A small tracked carrier keeps battery, drives and electronics in a closed box between its tracks. This part forms the box's floor and both end walls. Datum: middle of the floor's underside.

- Two side plates, 434.5 mm apart inside, are cut to follow this part and close the box permanently.
- Rim 406.8 mm up; at each end a foam gasket lands on it 505 to 519 mm from the middle.
- Length at most 1,060 mm.
- Front wall, 250 mm up: disconnect switch at x = -100 (21.6 mm neck, M5 screws at ±25), gauge at 0 (52 x 28 cut-out), charging socket at +100 (27 x 21 cut-out, M4 at ±20).
- Both walls, 355 mm up, behind fascias that hang from the cargo deck and keep off rain: air for an 80 mm fan or filter, M4 screws on a 71.5 mm square; no fingers through.
- Rear wall, 220 mm up: M12 aerials at x = ±100.
- Carries a 15.5 kg battery.
- Must ride over earth, not plough it; rain and mud; low mass.
- 40 a year.

Floor and end walls can be one strip, so no seam crosses the belly. I laser-cut it from 2.66 mm 5052-H32, which folds and welds well, and bend it on a brake; 40 a year would not repay a press tool.

The strip is 434.5 mm wide, to fit between the side plates, and makes a tub 1,050 mm long. Six bends shape it. At each end the floor turns up in a 45 x 45 mm slope before the wall, so the edge climbs over earth.

The top folds inward by 25 mm. After the bend, 19 mm of flat remains, which carries the whole 14 mm of gasket and stiffens the wall's edge.

All panel openings are cut in the flat. The socket's screw holes are 5.4 mm, for pressed-in M4 nuts. Each air opening is seven slots, 6 mm high at 10 mm pitch, with lengths that follow the fan's circle: air passes, fingers do not.

CAD program (CadQuery, mm):

```python
"""Hull tub."""

import math
import cadquery as cq

SHEET, SHEET_R = 2.66, 3  # thickness and inside bend radius
WALL = 4.76
CLEAR = {4: 4.5, 5: 5.5, 6: 6.6, 8: 9, 10: 11, 12: 13.5}  # clearance holes
CLINCH_HOLE = {4: 5.4, 5: 6.4, 6: 8.7, 8: 10.5}
DECK_Z = 515
GASKET_GAP = 5.5
HULL_W, HULL_L, HULL_Z, NOSE = 444, 1050, 100, 45
HULL_H = DECK_Z - SHEET - GASKET_GAP - HULL_Z
HULL_FLANGE = 25
WALL_IN = HULL_W / 2 - WALL
PANEL_Z, PANEL_PITCH, STOP_SCREW, SOCKET_SCREW = 350, 100, 25, 20
STOP_HOLE = 22
GAUGE_CUT = (52, 28)
SOCKET_CUT = (27, 21)
AERIAL_X = 100
AERIAL_Z = 320
VENT_Z, VENT_D, VENT_SLOT, VENT_PITCH = 455, 76, 6, 10  # behind the fascias
FAN_SCREW = 71.5

l = HULL_L / 2

# bent sheet, open at the sides and between the top flanges
half = [(l - NOSE, 0), (l, NOSE), (l, HULL_H)]
tub = (
    cq.Workplane("YZ", origin=(-WALL_IN, 0, 0))
    .polyline([(-y, z) for y, z in reversed(half)] + half)
    .close()
    .extrude(2 * WALL_IN)
    .edges("|X")
    .fillet(SHEET_R + SHEET)
    .faces("<X or >X")
    .shell(-SHEET)
)
opening = cq.Workplane("XY", origin=(0, 0, HULL_H)).box(
    HULL_W, 2 * (l - HULL_FLANGE), 4 * SHEET
)
tub = tub.cut(opening)

# gauge, stop button and socket in the front wall
gauge = cq.Sketch().rect(*GAUGE_CUT).vertices().fillet(1).reset()
socket = cq.Sketch().rect(*SOCKET_CUT).vertices().fillet(2).reset()
panel = cq.Workplane("XZ", origin=(0, -l, PANEL_Z - HULL_Z))
tub = (
    tub.copyWorkplane(panel)
    .placeSketch(gauge, socket.moved(cq.Location(cq.Vector(PANEL_PITCH, 0, 0))))
    .cutBlind(-SHEET)
)
tub = (
    tub.copyWorkplane(panel)
    .pushPoints([(-PANEL_PITCH, 0)])
    .circle(STOP_HOLE / 2)
    .pushPoints([(-PANEL_PITCH - STOP_SCREW, 0), (-PANEL_PITCH + STOP_SCREW, 0)])
    .circle(CLEAR[5] / 2)
    .pushPoints([(PANEL_PITCH - SOCKET_SCREW, 0), (PANEL_PITCH + SOCKET_SCREW, 0)])
    .circle(CLINCH_HOLE[4] / 2)
    .cutBlind(-SHEET)
)

# vents and fan screws through both end walls
vents = tub.copyWorkplane(cq.Workplane("XZ", origin=(0, -l, VENT_Z - HULL_Z)))
for v in range(-3 * VENT_PITCH, 4 * VENT_PITCH, VENT_PITCH):
    length = int(math.sqrt(VENT_D ** 2 - (2 * v) ** 2)) - 4
    vents = vents.pushPoints([(0, v)]).slot2D(length, VENT_SLOT)
tub = (
    vents.rarray(FAN_SCREW, FAN_SCREW, 2, 2)
    .circle(CLEAR[4] / 2)
    .cutBlind(-HULL_L)
)

# aerials in the rear wall
tub = (
    tub.copyWorkplane(cq.Workplane("XZ", origin=(0, 0, AERIAL_Z - HULL_Z)))
    .pushPoints([(-AERIAL_X, 0), (AERIAL_X, 0)])
    .circle(12.4 / 2)
    .cutBlind(-l)
)

result = tub
```
